Three hand-pushed syringes lie side by side in a rack at the back of a toy excavator, and a lid holds them down. Take the middle of the rack's front face as datum. A front wall 2.5 mm thick, flush with that face, has upward tabs 9.5 mm long at 0 and 31 mm either side. Two ribs have tabs 5.5 x 2.5 mm, running front to back, 14 mm behind the face and 18.5 mm off centre. Two M3 posts stand 11 mm behind it and 44 mm off centre. The syringes' finger flanges, 8 mm wide and 1.3 mm thick, stand 21 mm behind the face at 0 and ±31 mm and rise 1 mm above the lid's underside. Drawing a plunger back pulls its flange rearward with up to 15 N, half of it on the lid; the deck below stops the barrels turning. Hands work close by. Yearly need: 20,000.

The lid has to catch three flanges and tie wall, ribs and posts together, all in one plane. That makes it a laser-cut plate of 2.5 mm plywood, 25 x 100 mm, with 4 mm corners where hands pass.

Each flange gets a slot 1.8 mm wide, 0.5 mm more than its thickness. The slots are 12 mm long, so the lid drops over all three flanges at once; they needn't stop rotation. Behind each slot 3.1 mm of wood remains. With 7.5 N at the middle of the 12 mm strip, the bending stress is (7.5 x 12/4)/(2.5 x 3.1²/6) = 5.6 MPa, which plywood bears.

The front wall is flush with the lid's edge, so its three slots break out into open notches. They locate the wall but can't hold the lid down. Two M3 screws through 3.2 mm holes into the posts do that.

CAD program (FreeCAD, mm):

```python
"""Rack top. The rack's front face is at x = -137, with x pointing forward; the lid's underside is at z = 0."""

import FreeCAD as App
import Part
from FreeCAD import Vector

T = 2.5                     # basswood plywood
FIT = 0.1                   # a slot is this much shorter than its tab; tabs locate, screws hold
SLOT_PLAY = 0.2             # and this much wider than the sheet, whose thickness varies by 8%
TAB, SHORT_TAB = 9.5, 5.5
CHASSIS_W = 100
RACK_X = -137
RACK_L = 25
RACK_ROUND = 4
CONTROL_Y = (0, -31, 31)    # of boom, stick and bucket
FLANGE_SLOT_X, FLANGE_SLOT_L, FLANGE_SLOT_W = -158, 12, 1.8
RACK_RIB_X, RACK_RIB_Y = -151, 18.5
RACK_POSTS = [(-148, s * 44) for s in (-1, 1)]
RACK_SCREW_HOLE = 3.2
BOTH = (-1, 1)


def cutouts(points, length, width, angle=0):
    block = Part.makeBox(length, width, T, Vector(-length / 2, -width / 2, 0))
    block.rotate(Vector(0, 0, 0), Vector(0, 0, 1), angle)
    return [block.translated(Vector(x, y, 0)) for x, y in points]


def slots(points, length, angle=0):
    return cutouts(points, length - FIT, T + SLOT_PLAY, angle)


def holes(points, d):
    return [Part.makeCylinder(d / 2, T, Vector(x, y, 0)) for x, y in points]


def rack_seats(flange_slot_l):
    """What deck and rack top have in common."""
    return (slots([(RACK_X - T / 2, y) for y in CONTROL_Y], TAB, 90)
            + slots([(RACK_RIB_X, s * RACK_RIB_Y) for s in BOTH], SHORT_TAB)
            + cutouts([(FLANGE_SLOT_X, y) for y in CONTROL_Y], FLANGE_SLOT_W, flange_slot_l)
            + holes(RACK_POSTS, RACK_SCREW_HOLE))


top = Part.makeBox(RACK_L, CHASSIS_W, T, Vector(RACK_X - RACK_L, -CHASSIS_W / 2, 0))
top = top.makeFillet(RACK_ROUND, [e for e in top.Edges if e.BoundBox.ZLength > T / 2])
top = top.cut(rack_seats(FLANGE_SLOT_L))

result = top
Part.show(result)
```
